At the nose of a robot's outer arm a 25 mm shaft slides and turns in a spline nut. Design the housing that holds this nut's bearing under the arm.

Datum: the seat in the arm's frame, on the shaft's axis.
- Frame: floor 8 mm thick below the datum, bore 66 mm, three M5 threads on an 83 mm circle at 60°, 180° and 300°. The pocket above is 96 mm wide.
- Bearing: flange 72 mm across, its underside 12 mm above the datum, six M4 screws on 64 mm from 30°. Below the flange its ring is 56 mm across and 16 mm long.
- The turning nut, 43.5 mm across, reaches 40 mm below the datum.
- A rubber bumper on the shaft, 48 mm across with a 26 mm hole, strikes the housing's lower face 51 mm below the datum, with up to 2.4 kN.

Side loads on the shaft tilt the bearing by up to 260 N·m. Some dust. One per robot, 400 robots a year.

The bearing must stand square to the arm, so this is a turned piece, in 6061-T6 from bar. A 66 mm barrel centres it in the frame, and a 94 mm flange, 12 mm thick, seats it.

260 N·m on three screws at radius 41.5 gives 2 × 260 / (3 × 0.0415) = 4.2 kN on the worst. The bumper's push adds 0.8 kN, and an M5 holds both. That circle also keeps the screw heads 1.2 mm clear of the bearing's flange.

The bearing's seat is 18 mm deep for a ring of 16, so the bearing hangs by its flange and never touches the ledge. Below it the bore is 52 mm, with 4 mm round the turning nut and 5 mm under it.

The lower end is closed but for a 28 mm hole, which gives the bumper a face to strike and keeps most dust out. This wall is 6 mm thick. 2.4 kN bends it with only about 17 MPa at its root.

The part in CadQuery (millimetres):

```python
"""Spline housing."""

from math import cos, radians, sin, tan
import cadquery as cq

FIT = 0.03
LEAD_IN = 0.5
PITCH = {3: 0.5, 4: 0.7, 5: 0.8, 6: 1, 8: 1.25, 10: 1.5, 12: 1.75}
CLEAR = {3: 3.4, 4: 4.5, 5: 5.5, 6: 6.6, 8: 9, 10: 11}


def polar(radius, angle):
    return radius * cos(radians(angle)), radius * sin(radians(angle))


def circle_of(diameter, count, start=0):
    return [polar(diameter / 2, start + 360 * k / count) for k in range(count)]


SHAFT_D = 25
BOSS_D, BOSS_H = 66, 43
BEARING_D = 56
BEARING_HOLES = circle_of(64, 6, 30)
FRAME_SEAT = 8
HOUSING_FLANGE, HOUSING_HOLES, HOUSING_THREAD = (94, 12), circle_of(83, 3, 60), 7.5


def slope(angle):
    return tan(radians(angle))


def tapped_hole(d, depth):
    """A blind thread, down from the origin; its drill goes three pitches deeper."""
    core, floor = (d - PITCH[d]) / 2, -depth - 3 * PITCH[d]
    points = [(0, floor - core * slope(20)), (core, floor), (core, -depth), (d / 2, -depth), (d / 2, 0), (0, 0)]
    return cq.Workplane("XZ").polyline(points).close().revolve(360, (0, 0, 0), (0, 1, 0))


boss_r = BOSS_D / 2 - FIT / 2
flange_r, top = HOUSING_FLANGE[0] / 2, HOUSING_FLANGE[1]
shaft_r = SHAFT_D / 2 + 1.5
bearing_r = BEARING_D / 2
bottom = -BOSS_H - FRAME_SEAT

outside = [
    (boss_r - 1.5, bottom),
    (boss_r, bottom + 1.5),
    (boss_r, 0),
    (flange_r - LEAD_IN, 0),
    (flange_r, LEAD_IN),
    (flange_r, top - LEAD_IN),
    (flange_r - LEAD_IN, top),
]
inside = [
    (shaft_r + LEAD_IN, bottom),
    (shaft_r, bottom + LEAD_IN),
    (shaft_r, -BOSS_H - 2),
    (bearing_r - 2, -BOSS_H - 2),
    (bearing_r - 2, -6),
    (bearing_r, -6),
    (bearing_r, top - LEAD_IN),
    (bearing_r + LEAD_IN, top),
]

housing = (
    cq.Workplane("XZ")
    .polyline(outside + inside[::-1])
    .close()
    .revolve(360, (0, 0, 0), (0, 1, 0))
    .faces(">Z")
    .workplane(origin=(0, 0, top))
    .pushPoints(HOUSING_HOLES)
    .hole(CLEAR[5])
)

thread = tapped_hole(4, HOUSING_THREAD).val()
threads = (
    cq.Workplane("XY", origin=(0, 0, top))
    .pushPoints(BEARING_HOLES)
    .eachpoint(lambda loc: thread.moved(loc))
)

result = housing.cut(threads)
```
